A height adjuster under a floating table touches a valve's lever through this sprung tip. Heights are from the end face of the adjuster's 8 mm neck, with the table at its set height.

- A 4 mm stem continues to −11.5 mm. A coil spring around it, 7.2 mm outside, bears on the neck's end and should be 8.5 mm long here.
- A cross hole of 5 mm in the neck, centred at +4.3 mm, takes a spring pin of 2 x 16 mm. The pin keeps the tip on and limits it to 0.7 mm down and 2.3 mm up.
- The lever's steel paddle lies level at −18.5 mm. It tilts up to 32° as the table sinks, and the tip slides 4 mm each way on it.
- Force: 4 N, rising to 15 N.
- No lubricant. 300 a year.

The tip must slide on steel without grease and add little side force to the table. Cast PA6 does that and turns easily from bar.

The nose has a 3 mm radius that runs up 70° on each side, so a paddle tilted by 32° still meets the round and not the flank. From there a cone widens to 20 mm, which buries the ends of the 16 mm pin.

Two bores guide the tip far apart: 8.2 mm on the neck and 4.2 mm on the stem. The step between them, 10 mm above the nose, seats the spring at its 8.5 mm length. The small bore stops 4.5 mm above the nose, which leaves 0.2 mm beyond the stem at full upward travel. The pin's hole, 22 mm above the nose, puts the pin 0.7 mm above its lower stop.

CAD program (OpenSCAD, mm):

```openscad
// Adjuster tip. It slides on the screw, captive by its pin, and bears on it through its spring, which keeps the valve's stiffness from the top.
// Its origin is the end of its nose, 18.5 mm below the end face of the adjuster's neck at the set height.

$fn = 96;
eps = 0.01;

ADJUSTER_NECK = 8;
TIP_D = 20;
TIP_H = 26;
TIP_RIM = 3;
TIP_R = 3;
TIP_FLANK = 20;
TIP_STEM = 4;
TIP_PLAY = 0.2;
TIP_SEAT_DEPTH = 16;
TIP_STEM_DEPTH = 21.5;
TIP_PIN_Z = 22;
SPRING_PIN_D = 2;

NOSE_STEPS = 20;

module profile() {
    nose = [
        for (i = [0 : NOSE_STEPS])
            let (a = 270 + (90 - TIP_FLANK) * i / NOSE_STEPS)
            [TIP_R * cos(a), TIP_R + TIP_R * sin(a)]
    ];
    polygon(concat(nose, [
        [TIP_D / 2, TIP_H - TIP_RIM],
        [TIP_D / 2, TIP_H],
        [0, TIP_H]
    ]));
}

module tip() {
    difference() {
        rotate_extrude() profile();

        translate([0, 0, TIP_H - TIP_STEM_DEPTH])
            cylinder(d = TIP_STEM + TIP_PLAY, h = TIP_STEM_DEPTH + eps);
        translate([0, 0, TIP_H - TIP_SEAT_DEPTH])
            cylinder(d = ADJUSTER_NECK + TIP_PLAY, h = TIP_SEAT_DEPTH + eps);

        translate([0, 0, TIP_PIN_Z])
            rotate([90, 0, 0])
                cylinder(d = SPRING_PIN_D, h = TIP_D + 2, center = true);
    }
}

tip();
```
